Four propellers of a small indoor quadcopter need a guard above and around them that lifts off for repair.

Datum: ground under the craft's centre, x to the right, y forward, z up, mm. Angles are for the front right rotor, from +x toward +y; the others mirror it.

- Rotor axes: (±26.75, ±26.25). Propellers are 32 across; hubs reach z 27, and the blade tips stay above z 22.
- Chassis: rim at z 24 through (±12, 30.8), (±28.1, 12), (±28.1, −12), (±9.5, −29), (±7.8, −37). Below each rotor a hoop has slots 3.4 wide, from radius 16.35 to 17.6, at 39° and −63.5°, through tabs from z 15 to 18.
- Screw: 1.4 × 6 from below at radius 16.8, 141.5°, through an eye 2 thick, top at z 17.
- The power switch, 4.5 square, stands up through the middle at (0, −16.5) to z 29.8.
- Covers rest at z 26. Their 3.4 bosses pass down at (±22.5, 0), (0, 26.2) and (0, −31.5).
- An upward pull of 4 N at any rim must not open it.
- Air must pass freely; mass is tight.
- 300,000 a year.

Light bars that must survive knocks, and hooks that must bend, point to moulded PP.

The rings are 35.2 inside, 1.6 clear of the tips, and only 1.5 wide and 2 high. A faceted dome of bars 1 thick rises to z 30.5, so its underside is 2.5 above the hubs. The bars follow the dome as a truss, which leaves most of the airway open.

Three tapered pillars per ring reach down to the hoop. Two end in hooks whose barbs overlap the tabs by 0.4. A slot leaves 0.45 behind a plain hook, enough to swing free, so a heel fills it to within 0.05. The third pillar carries a boss 4 high, all the length that a 6 mm screw has left above the eye. It reaches 0.65 in under the blade tips and ends at least 1 below them, so turn the blades clear of it before the guard goes on or off.

The middle is hollow, with tie plates kept round 4 mm holes for the cover bosses.

CAD program (CadQuery, mm):

```python
"""Upper frame."""

import math
import cadquery as cq

PITCH_X, PITCH_Y = 53.5, 52.5
ROTOR_X, ROTOR_Y = PITCH_X / 2, PITCH_Y / 2
CAGE_ANGLE = 39
STRUT_SPREAD = 102.5
HOOK_ANGLES = (CAGE_ANGLE, CAGE_ANGLE - STRUT_SPREAD)
EYE_ANGLE = CAGE_ANGLE + STRUT_SPREAD
WALL = 0.9
DRAFT = 0.6
SLOPE = math.tan(math.radians(DRAFT))
SCREW_L = 6
BOARD_SCREW_L = 4
PILOT_D = 1.1
BOSS_D = 2.8
COVER_BOSS_D = 3.4
LEAD_IN = 0.3
BODY_SCREWS = {"right": (22.5, 0), "left": (-22.5, 0), "nose": (0, 26.2), "tail": (0, -31.5)}
FLOOR_Z, RING_Z, TOP_Z, CROWN_Z = 18, 24, 26, 30.5
TAB_Z = 15  # underside of the chassis's tabs and eyes
BODY_X, NOSE_Y, TAIL_Y, TAIL_X = 28.1, 30.8, -37, 7.8
BODY_SIDE = [(12, NOSE_Y), (BODY_X, 12), (BODY_X, -12), (9.5, -29), (TAIL_X, TAIL_Y)]
BODY_PLAN = [*reversed(BODY_SIDE), *[(-x, y) for x, y in BODY_SIDE]]
RING_R, DUCT_R, RING_EDGE, WEB_FILLET, RIM_W = 19.1, 17.6, 0.4, 0.6, 1.1
TIE_W = 6.4  # plates that the cover bosses pass
GRILLE_R = 18.4
BAR_T, GRILLE_SLANT, BROW_Z = 1, 55, 29
CROWN_TIP, RIDGE_END, BROW_TIP = (9.8, 2.4), (-4.6, 11.1), (-14, 3.7)
GRILLE_RIM = [CROWN_TIP, (-4.2, 10.9), (-5.1, 11), BROW_TIP]
CROWN_CELL = [(8.7, 1.8), (-3.3, 9.3)]
BROW_CELL = [(-4.6, 9.7), (-12.2, 3.4)]
OUTER_LEG = [(9.4, 2.1), (17.4, 6.1), (16.4, 8.3), (8.5, 2.8)]
INNER_LEG = [(-13.3, 2.9), (-16.5, 7.6), (-17.4, 6.1), (-13.6, 2)]
TRUSS_FOOT = (12.4, 13.6)
TRUSS = [((5.1, 4.8), TRUSS_FOOT, 1.2), ((-3.9, 10.3), (1, 18.3), 1.05), ((11.8, 13.1), (-1, 15.1), 0.9), ((5.4, 5.3), (-1.2, 14.4), 0.95)]
PILLAR_TOP_W, PILLAR_FOOT_W, PILLAR_KNEE_Z = 7, 5.8, 21
PILLAR_IN = [(DUCT_R, RING_Z), (17.5, PILLAR_KNEE_Z), (17.1, FLOOR_Z)]
PILLAR_OUT = [(18.1, FLOOR_Z), (18.35, PILLAR_KNEE_Z), (18.5, RING_Z)]
HOOK_R, HOOK_T, HOOK_W, HOOK_BARB, HOOK_PLAY, HOOK_NOSE = 16.4, 0.75, 3, 0.45, 0.2, 1.2
HEEL_H, HEEL_RAMP, HEEL_PLAY = 0.6, 0.8, 0.05
BARB_Z = TAB_Z - HOOK_PLAY
EYE_R = 16.8
EYE_T = 2
EYE_Z, RING_BOSS_H = TAB_Z + EYE_T, SCREW_L - EYE_T


def tan(degrees):
    return math.tan(math.radians(degrees))


def polar(radius, degrees):
    return radius * math.cos(math.radians(degrees)), radius * math.sin(math.radians(degrees))


def level(z):
    return cq.Workplane("XY", origin=(0, 0, z))


def spun(solid, degrees):
    return solid.rotate((0, 0, 0), (0, 0, 1), degrees)


def turned(profile, sweep=360):
    """A solid of revolution from (radius, z) corners, or its sector about the x axis."""
    solid = cq.Workplane("XZ").polyline(profile).close().revolve(sweep, (0, 0, 0), (0, 1, 0))
    return spun(solid, -sweep / 2)


def prism(plane, corners, width):
    """A polygon drawn out by width, half to each side of its plane."""
    return cq.Workplane(plane).polyline(corners).close().extrude(width / 2, both=True)


def drafted(corners, z0, z1, lean=DRAFT):
    """A polygon at z0, drawn up or down to z1 and narrowing by lean degrees."""
    return level(z0).polyline(corners).close().extrude(z1 - z0, taper=lean)


def at_rotors(solid):
    """What is built about the front right rotor's axis, at all four rotors."""
    right = solid.translate((ROTOR_X, ROTOR_Y, 0))
    front = [right, right.mirror("YZ")]
    return front + [half.mirror("XZ") for half in front]


def pilot(depth):
    """The cored hole for a screw that enters at z = 0 and goes up, with its lead-in."""
    wall = [(PILOT_D / 2 + (BOARD_SCREW_L / 2 - z) * SLOPE, z) for z in (LEAD_IN, depth)]
    return turned([(0, 0), ((PILOT_D + LEAD_IN) / 2, 0), *wall, (0, depth)])


def dome(inset=0):
    """The faceted dome on which a grille's bars lie, about its own axes."""
    facets = [[(*RIDGE_END, CROWN_Z), (RIDGE_END[0], 0, CROWN_Z), (*BROW_TIP, BROW_Z)],
              [(*CROWN_TIP, CROWN_Z), (*RIDGE_END, CROWN_Z), (*TRUSS_FOOT, TOP_Z)],
              [(*CROWN_TIP, CROWN_Z), *[(*foot, TOP_Z) for foot in OUTER_LEG[1:3]]],
              [(*BROW_TIP, BROW_Z), *[(*foot, TOP_Z) for foot in INNER_LEG[1:3]]]]
    facets += [[(u, -v, z) for u, v, z in facet] for facet in facets[1:]]
    foot = GRILLE_R - inset / math.sin(math.radians(GRILLE_SLANT))
    edge = [(foot - (z - TOP_Z) / tan(GRILLE_SLANT), z) for z in (RING_Z + 0.5, CROWN_Z - inset)]
    solid = turned([(0, edge[0][1]), *edge, (0, edge[1][1])])
    for a, b, c in ([cq.Vector(*p) for p in facet] for facet in facets):
        normal = (b - a).cross(c - a)
        if normal.z < 0:
            normal = normal * -1
        above = cq.Workplane(cq.Plane(origin=a, normal=normal)).workplane(offset=-inset).rect(120, 120).extrude(60)
        solid = solid.cut(above)
    return solid


def grille():
    def both_sides(half):
        return [*half, *[(u, -v) for u, v in reversed(half)]]

    def bar(start, end, width):
        a, b = cq.Vector(*start), cq.Vector(*end)
        along = (b - a).normalized() * (width / 2)
        aside = cq.Vector(-along.y, along.x)
        return [(p.x, p.y) for p in (a - aside, b - aside, b + aside, a + aside)]

    low, high = RING_Z + 0.4, CROWN_Z + 0.5
    bars = drafted(OUTER_LEG, low, high)
    for corners in (INNER_LEG, *[bar(*member) for member in TRUSS]):
        bars = bars.union(drafted(corners, low, high))
    bars = bars.union(bars.mirror("XZ"))
    bars = bars.union(drafted(both_sides(GRILLE_RIM), low, high))
    for cell in (CROWN_CELL, BROW_CELL):
        bars = bars.cut(drafted(both_sides(cell), high, low))
    return bars.intersect(dome()).cut(dome(BAR_T))


def pillar():
    taper = [(-PILLAR_FOOT_W / 2, FLOOR_Z), (PILLAR_FOOT_W / 2, FLOOR_Z), (PILLAR_TOP_W / 2, RING_Z), (-PILLAR_TOP_W / 2, RING_Z)]
    return turned(PILLAR_IN + PILLAR_OUT, 40).intersect(prism("YZ", taper, 4 * RING_R))


def hook():
    """Its square barb catches under the tab, where a fingernail frees it. A heel at its root fills the slot, so that the pillar can't swing it free."""
    back, tip_z = HOOK_R + HOOK_T, BARB_Z - HOOK_NOSE
    heel, heel_z, ramp_z = back + HOOK_BARB - HEEL_PLAY, FLOOR_Z - HEEL_H, FLOOR_Z - HEEL_H - HEEL_RAMP
    profile = [(HOOK_R, BARB_Z), (HOOK_R - HOOK_BARB, BARB_Z), (HOOK_R - HOOK_BARB, BARB_Z - 0.2), (HOOK_R + 0.2, tip_z), (back, tip_z),
               (back + (ramp_z - tip_z) * SLOPE, ramp_z), (heel, heel_z), (heel + HEEL_H * SLOPE, FLOOR_Z),
               (DUCT_R, FLOOR_Z), (DUCT_R, FLOOR_Z + 2.2), (HOOK_R + 0.06, FLOOR_Z + 0.5)]
    sides = [(HOOK_W / 2 - 0.1, tip_z), (HOOK_W / 2, BARB_Z), (HOOK_W / 2 - 0.1, PILLAR_KNEE_Z)]
    return turned(profile, 20).intersect(prism("YZ", sides + [(-y, z) for y, z in reversed(sides)], 4 * RING_R))


def make_cage():
    cage = spun(grille(), CAGE_ANGLE)
    for angle in (*HOOK_ANGLES, EYE_ANGLE):
        cage = cage.union(spun(pillar(), angle))
    for angle in HOOK_ANGLES:
        cage = cage.union(spun(hook(), angle))
    eye = (*polar(EYE_R, EYE_ANGLE), EYE_Z)
    boss = turned([(0, 0), (BOSS_D / 2 + 0.05, 0), (BOSS_D / 2 + 0.05, RING_BOSS_H / 2), (BOSS_D / 2, RING_BOSS_H), (0, RING_BOSS_H)])
    return cage.union(boss.translate(eye)).cut(pilot(RING_BOSS_H).translate(eye))


def rotor_discs(radius):
    return level(RING_Z).rarray(PITCH_X, PITCH_Y, 2, 2).circle(radius).extrude(TOP_Z - RING_Z)


def room(height):
    """The space inside the body's rim and between the rings."""
    inside = level(RING_Z).polyline(BODY_PLAN).close().offset2D(-RIM_W, "intersection").extrude(height)
    return inside.cut(rotor_discs(RING_R - 0.2))


def make_upper_frame():
    # Four rings and the body's rim
    outline = (
        cq.Sketch()
        .polygon([*BODY_PLAN, BODY_PLAN[0]])
        .rarray(PITCH_X, PITCH_Y, 2, 2)
        .circle(RING_R)
        .reset()
        .clean()
        .vertices(cq.selectors.BoxSelector((-BODY_X - 0.1, -50, -1), (BODY_X + 0.1, 50, 1)))
        .fillet(WEB_FILLET)
        .reset()
    )
    frame = level(RING_Z).placeSketch(outline).extrude(TOP_Z - RING_Z, taper=1)
    frame = frame.faces(">Z").edges().fillet(RING_EDGE)
    frame = frame.cut(rotor_discs(DUCT_R))

    # Hollow middle, with tie plates round the cover bosses
    frame = frame.cut(room(TOP_Z - RING_Z - WALL))
    side, front, rear = BODY_SCREWS["right"][0], BODY_SCREWS["nose"][1], BODY_SCREWS["tail"][1]
    middle = (
        level(RING_Z)
        .center(0, (front + rear) / 2)
        .rect(2 * side - TIE_W, front - rear - TIE_W)
        .extrude(TOP_Z - RING_Z)
    )
    bosses = (
        level(RING_Z)
        .pushPoints(list(BODY_SCREWS.values()))
        .circle(COVER_BOSS_D / 2 + 0.3)
        .extrude(TOP_Z - RING_Z)
    )
    frame = frame.cut(room(TOP_Z - RING_Z).intersect(middle).union(bosses))

    for cage in at_rotors(make_cage()):
        frame = frame.union(cage)
    return frame


result = make_upper_frame()
```
